One motor tightens both bolts of a line clamp, through a pinion between two gears. Please design the pinion.

Each gear has 40 teeth of module 1.25, 20° pressure angle and 14 mm width, with its axis 35.625 mm from the motor's. Distances along the shaft start at its shoulder. The shaft is Ø10 mm and 20 mm long, with a key 3 mm wide and 18 mm long that stands 1.2 mm proud. The gears lie between 6 and 20 mm, and a cover's face is at 21 mm. For the first 5 mm the part turns in a Ø25 mm hole.

Each gear needs 20 N m at the moment its bolt head shears, and the motor can peak at 22 N m. It runs slowly, about 22 rpm, in grease. We need 60 a year.

Centre distance and module leave 17 teeth: 2 × 35.625 / 1.25 − 40. At 20° that is practically free of undercut. The tips are at Ø23.75 mm, so they clear the Ø25 hole.

Each mesh carries 20 N m / 25 mm = 800 N. Over 14 mm of width that bends a tooth with about 150 MPa. The pinion meets both gears in every turn, so I use 42CrMo4, hobbed and then induction-hardened against wear.

The part is 20 mm wide although the gears are only 14 mm, because the key needs the length. At peak, 22 N m / 5 mm = 4.4 kN presses on 18 × 1.2 mm, about 200 MPa. The bore is 10.03 mm, which leaves a film for adhesive, so the pinion cannot creep along the shaft.

The keyway lies under a tooth, where the rim is thickest. Teeth are 0.1 mm thin for backlash, so that the two meshes do not bind.

The model, in CadQuery:

```python
"""Pinion."""

import math
import cadquery as cq


MODULE = 1.25
BACKLASH = 0.1
PINION = dict(teeth=17, width=20, bore=10.03, key=dict(w=3, depth=1.8))  # keyed, and bonded to the motor's shaft of 10


def keyway_top(bore, key):
    return bore / 2 - key["depth"] + key["w"] + 0.2


def involute_wheel(teeth):
    """Teeth of 20 degrees, one of them centred on +x."""
    pitch = MODULE * teeth / 2
    base, root, tip = pitch * math.cos(math.radians(20)), pitch - 1.25 * MODULE, pitch + MODULE
    roll = lambda r: math.tan(math.acos(min(base / r, 1))) - math.acos(min(base / r, 1))
    half = lambda r: (math.pi * MODULE / 2 - BACKLASH) / (2 * pitch) + roll(pitch) - roll(r)
    radii = [root + (tip - root) * k / 5 for k in range(6)]

    def point(r, side, k):
        angle = 2 * math.pi * k / teeth + side * half(r)
        return (r * math.cos(angle), r * math.sin(angle))

    wheel = cq.Workplane("XY").moveTo(*point(root, -1, 0))
    for k in range(teeth):
        wheel = (
            wheel.spline([point(r, -1, k) for r in radii[1:]], includeCurrent=True)
            .lineTo(*point(tip, 1, k))
            .spline([point(r, 1, k) for r in radii[-2::-1]], includeCurrent=True)
        )
        if k < teeth - 1:
            wheel = wheel.lineTo(*point(root, -1, k + 1))
    return wheel.close()


g = PINION

keyway = cq.Workplane("XY").box(
    keyway_top(g["bore"], g["key"]), g["key"]["w"], g["width"], centered=(False, True, False)
)

gear = (
    involute_wheel(g["teeth"])
    .extrude(g["width"])
    .cut(cq.Workplane("XY").circle(g["bore"] / 2).extrude(g["width"]))
    .cut(keyway)
)

result = gear
```
